- Closes the front or back of the housing round a gantry's drive, and travels with the gantry along a rail and rack.
- Datum: the housing's inner top corner; x outward, z down.
- Upright web: M4 threads at x = 6, z = 65, 145, 225 and 305.
- Top frame: M4 threads at z = 6, x = 62.5, 297.5, 532.5 and 767.5.
- A removable folded cover butts against the back of the sheet. Its outside runs through (820, 0), (820, 217), (710, 327), (242, 327), (152, 417), (152, 470) and (66, 470). Its M4 threads are at (812, 115), (480, 319) and (144, 445).
- The fixed rail and rack pass below the inner corner: nothing of them is above z = 432 or beyond x = 60.
- The upright's steel foot lies against the back of the sheet from z = 396 to 416, out to x = 144. If the gantry overruns, two fixed rubber buffers, 20 across, strike the sheet there, at x = 4 and 26, z = 406.
- A bellows frame sticks to the outer face.
- 90 a year; dust, no load but knocks and, in an overrun, the buffers.

Nothing here needs a fold. The sheet is screwed along two edges to stiff steel and at three more points to the cover, so flat 2 mm steel is enough. The buffers only squeeze it against the foot and don't bend it. A flat blank also serves on either side of the machine when turned round. It is laser-cut, brushed at the edges and powder coated.

The outline follows the folded cover's outside, so the sheet hides the cover's cut edges and holds it in place.

The inner bottom corner is cut away for the rail and rack. The cut leaves 5 mm above the rack and 6 mm beside it. A straight lower edge at z = 470 would run into both. Beyond the rack the sheet goes down to full depth and guards the pinion.

All eleven holes are 4.5 mm for M4. The rest stays plain, so the bellows frame has a flat face to stick to.

The model, in CadQuery:

```python
"""Housing sheet. The origin lies on the inner edge, 416 below the brief's datum, halfway through the sheet; z looks up."""

import cadquery as cq

TUBE = 100
RAIL_TUBE_Z = 655
FRAME_TOP = RAIL_TUBE_Z + TUBE
SHEET = 2
GUIDE_TOTAL = 40
RACK = 24
HOUSING_X, HOUSING_OUT, HOUSING_TOP = 1560, 2380, 1235
HOUSING_LINE = [(HOUSING_OUT, HOUSING_TOP), (HOUSING_OUT, 1018), (2270, 908), (1802, 908), (1712, 818), (1712, 765)]
WRAP_BAR = 12
WRAP_BARS = [(HOUSING_OUT - SHEET - WRAP_BAR / 2, 1120), (2040, HOUSING_LINE[2][1] + SHEET + WRAP_BAR / 2), (HOUSING_LINE[-1][0] - SHEET - WRAP_BAR / 2, 790)]  # x, z
WEB_T = 12
HEAD_FRAME_T = 12
PAD_X = (1530, 1620)
PAD_T = 24
Y_SEAT = FRAME_TOP + PAD_T
FOOT_Z = Y_SEAT + GUIDE_TOTAL
CLEARANCE = 4.5  # M4, ISO 273 medium


def row(count, pitch, middle=0):
    return [middle + (k - (count - 1) / 2) * pitch for k in range(count)]


def on_upright(line):
    return [(x - HOUSING_X, z - FOOT_Z) for x, z in line]


HOUSING_POINTS = [(WEB_T / 2, z - FOOT_Z) for z in row(4, 80, 1050)] + [(x, HOUSING_TOP - HEAD_FRAME_T / 2 - FOOT_Z) for x in row(4, 235, 415)]


def make_housing_sheet():
    clear_of_rack = [(PAD_X[1] + 6, HOUSING_LINE[-1][1]), (PAD_X[1] + 6, Y_SEAT + RACK + 5), (HOUSING_X, Y_SEAT + RACK + 5), (HOUSING_X, HOUSING_TOP)]
    return (
        cq.Workplane("XZ", origin=(0, SHEET / 2, 0))
        .polyline(on_upright(HOUSING_LINE + clear_of_rack))
        .close()
        .pushPoints(HOUSING_POINTS + on_upright(WRAP_BARS))
        .circle(CLEARANCE / 2)
        .extrude(SHEET)
    )


result = make_housing_sheet()
```
